A fitter must be able to take a tubeless tyre off sideways without opening the hub motor behind it. Your part is what holds the tyre on that side. From the wheel's axis and middle plane: the hub cover is 164.6 across with its face at 31, and has six M4 threads, 7 deep, on a 156 circle at 45, 105 degrees and so on. Midway between them, on the same circle, stand six screw heads 7.6 across and 2.2 high. A dome's flange fills the middle up to 112 across.

The tyre's bead reaches out to 25 when free and must be pinched to 24, up to about 188 across. Air pushes it outward with some 2.4 kN. A plastic cover lands on your part at 34.5, with four M4 screws on a 174 circle at 0, 90 degrees and so on. Mud and water; 400 a year.

The tyre needs a stiff flange, and the fitter needs one that lifts off, so this is a turned ring with an L section, from aluminium tube, powder coated.

Its outer part runs from 24 to 34.5 and out to 188 across. The inner face pinches the bead by 1 mm. Its 10.5 mm of depth gives the plastic cover's four M4 screws full threads. The bore of 164.7 slips over the hub cover and centres the ring. Mask the bore and the threads from the powder: a coat 0.06 to 0.1 thick takes 0.12 to 0.2 off the bore, which has only 0.1 of play.

A lip 3.5 thick reaches in over the cover's face to 144 across. Six screws hold it there, at 2,400 / 6 = 400 N each. The bead presses further out than the screws stand, which can raise that to about 1,100 N, still light for M4. Six 8.2 mm holes between them clear the heads of the hub's own screws. These stand 2.2 high, so they stay below the lip's face and needn't be touched when the tyre is changed.

The air must be let out before any of the ring's six screws is loosened, or the 2.4 kN throws ring and tyre at the fitter. So the ring says "LET AIR OUT FIRST" on its outer face, engraved 4 mm high and 0.3 deep, where the fitter sees it once the plastic cover is off. The words stand just outside one of the six screws, clear of its head and of the cover's screws. Fill them with white paint after the powder: black letters in a black coat would hardly show.

The model, in build123d:

```python
"""Bead ring. The rim's outer flange. It comes off alone, so that a tyre is changed with motor and brake shut."""

import math
from build123d import *

CLEAR = {2: 2.4, 3: 3.4, 4: 4.5, 5: 5.5, 6: 6.6}  # ISO 273 clearance holes


def ring_of(radius, count, start=0):
    return [(radius * math.cos(math.radians(start + k * 360 / count)), radius * math.sin(math.radians(start + k * 360 / count))) for k in range(count)]


WHEEL_COVER_SCREWS = ring_of(87, 4)
RIM_W, RIM_BORE = 24, 73
RIM = [(RIM_BORE, -RIM_W, 0.8), (82.4, -RIM_W, 0.5), (82.4, RIM_W, 0.5), (RIM_BORE, RIM_W, 0.8), (RIM_BORE, -14), (70, -14), (70, -19), (RIM_BORE, -19)]
RIM_SCREWS = ring_of(78, 6, 15)
SIDE_R = 94
SIDE_OUT = 31
OUTER_R, BEAD_RING_FACE = RIM[1][0] - 0.1, 34.5  # the tyre slides off over the outer cover, once the bead ring is unscrewed
BEAD_RING = [(OUTER_R + 0.05, RIM_W, 0.5), (SIDE_R, RIM_W, 0.5), (SIDE_R, BEAD_RING_FACE, 1), (72, BEAD_RING_FACE, 0.3), (72, SIDE_OUT), (OUTER_R + 0.05, SIDE_OUT)]
BEAD_RING_SCREWS, BEAD_RING_WAY = ring_of(78, 6, 45), 8.2  # its own screws, and the holes that clear the rim screws' heads
WARNING, WARNING_SIZE, WARNING_DEEP = "LET AIR OUT FIRST", 5.6, 0.3  # this font size makes capitals 4 high; filled with white paint after the powder
WARNING_PLACE = Rot(0, 0, -45) * Pos(0, 85, 0)  # just outside the screw at 45 degrees, clear of its head


def outline(points, plane=Plane.XY):
    """A polygon of (x, y) or (x, y, corner radius)."""
    with BuildSketch(plane) as sketch:
        with BuildLine():
            Polyline(*[p[:2] for p in points], close=True)
        make_face()
        for x, y, radius in (p for p in points if len(p) > 2 and p[2]):
            fillet(sketch.vertices().sort_by_distance((x, y, 0))[0], radius)
    return sketch.sketch


def chamfered(profile):
    """The corners of a turned profile of (r, z) or (r, z, chamfer)."""
    corners = []
    for before, p, after in zip(profile[-1:] + profile, profile, profile[1:] + profile[:1]):
        for q in (before, after) if len(p) > 2 else (None,):
            f = p[2] / math.dist(p[:2], q[:2]) if q else 0
            corners.append((p[0] + (q[0] - p[0]) * f, p[1] + (q[1] - p[1]) * f) if q else p)
    return corners


def half_section(profile):
    return outline(chamfered(profile), Plane.XZ)


def at(point, way=(0, 0, 1)):
    """A place whose z points along way: a screw's head, or the mouth of a hole."""
    return Plane(origin=point, z_dir=way).location


def on(points, z, way=1):
    return [at((x, y, z), (0, 0, way)) for x, y in points]


with BuildPart() as flange:
    revolve(half_section(BEAD_RING), Axis.Z)
    for places, d in ((BEAD_RING_SCREWS, CLEAR[4]), (RIM_SCREWS, BEAD_RING_WAY)):
        with Locations(*on(places, BEAD_RING_FACE)):
            Hole(d / 2, BEAD_RING_FACE - SIDE_OUT)
    with Locations(*on(WHEEL_COVER_SCREWS, BEAD_RING_FACE)):
        Hole(2, BEAD_RING_FACE - RIM_W)
    with BuildSketch(Plane.XY.offset(BEAD_RING_FACE)):
        with Locations(WARNING_PLACE):
            Text(WARNING, WARNING_SIZE, font_style=FontStyle.BOLD, align=(Align.CENTER, Align.CENTER))
    extrude(amount=-WARNING_DEEP, mode=Mode.SUBTRACT)

result = flange.part
```
